The stator of this eight-pole motor is a star of twelve teeth, with a ring round it that closes the magnetic circuit. This is one sheet of that ring; 150 make a pack 76 mm long, so we need 1.5 million a year.

From the motor's axis: the teeth are 4.4 mm wide, 30° apart, and end flat at 28.9 mm, with corners rounded to 0.25 mm. The pack is heated, lowered over them and must grip their tips when cold. Later a warm aluminium housing, bore 62 mm, shrinks onto the pack. A 2 mm pin in the housing, in line with one tooth, reaches in to 30.2 mm and fixes the pack's angle. Wound bobbins fill the room between the teeth out to 28.35 mm; flat films close the slots between them, and the films' edges reach 28.46 mm. Each tooth carries 0.48 mWb, which splits both ways, at up to 333 Hz. The winding runs at up to about 134 °C.

At 333 Hz solid steel would lose too much to eddy currents, so the sheet is 0.5 mm M400-50A with an insulating film, stamped.

The ring is 62.08 outside, 0.08 tight in the housing, and 57 inside, 0.15 clear of the bobbins and 0.04 clear of the films' edges. Twelve notches take the tooth tips. Their floors stand at 28.88, so the joint that carries the flux is 0.04 tight across the star. Their flanks have 0.05 of play, so they needn't be forced sideways. Heated to 190 °C, the ring grows by about 0.12 mm and drops on with 0.08 to spare.

Beside a tooth's notch 2.1 mm of iron is left. With three phases, up to 0.58 of a tooth's flux passes it: 0.28 mWb / (2.1 x 75 mm²) = 1.8 T, high, but only over a short neck.

One outer notch, 2.1 wide and down to 30.1, slides over the pin. It leaves 1.2 mm behind the middle of a tooth, where only half as much flux crosses.

The model, in CadQuery:

```python
"""Yoke lamination."""

import cadquery as cq

STATOR_D = 62
KEY_PIN_ANGLE = 270
KEY_NOTCH_W = 2.1
KEY_NOTCH_FLOOR = 30.1
SHRINK = 0.08
TEETH = 12
YOKE_BORE = 57
SHEET = 0.5
TOOTH_W = 4.4
TOOTH_TIP = 28.9
PUNCH_R = 0.25
STAR_FIT = 0.04
NOTCH_PLAY = 0.05


def notches(inner, outer, width, start, count):
    """Round-cornered punches from radius inner to outer, evenly spaced from the start angle."""
    return (
        cq.Workplane("XY")
        .polarArray((inner + outer) / 2, start, 360, count)
        .rect(outer - inner, width)
        .extrude(SHEET)
        .edges("|Z")
        .fillet(PUNCH_R)
    )


def yoke_notches():
    """The notches that take the tooth tips: tight on their floors, free at their flanks."""
    back, floor, half = YOKE_BORE / 2 - 1.5, TOOTH_TIP - STAR_FIT / 2, TOOTH_W / 2 + NOTCH_PLAY
    return notches(back, floor, 2 * half, 0, TEETH)


def key_notch():
    """The notch that runs down over the housing's pin."""
    out = STATOR_D / 2 + 0.7
    return notches(KEY_NOTCH_FLOOR, out, KEY_NOTCH_W, KEY_PIN_ANGLE, 1)


yoke = (
    cq.Workplane("XY")
    .circle((STATOR_D + SHRINK) / 2)
    .circle(YOKE_BORE / 2)
    .extrude(SHEET)
    .cut(yoke_notches())
    .cut(key_notch())
)

result = yoke
```
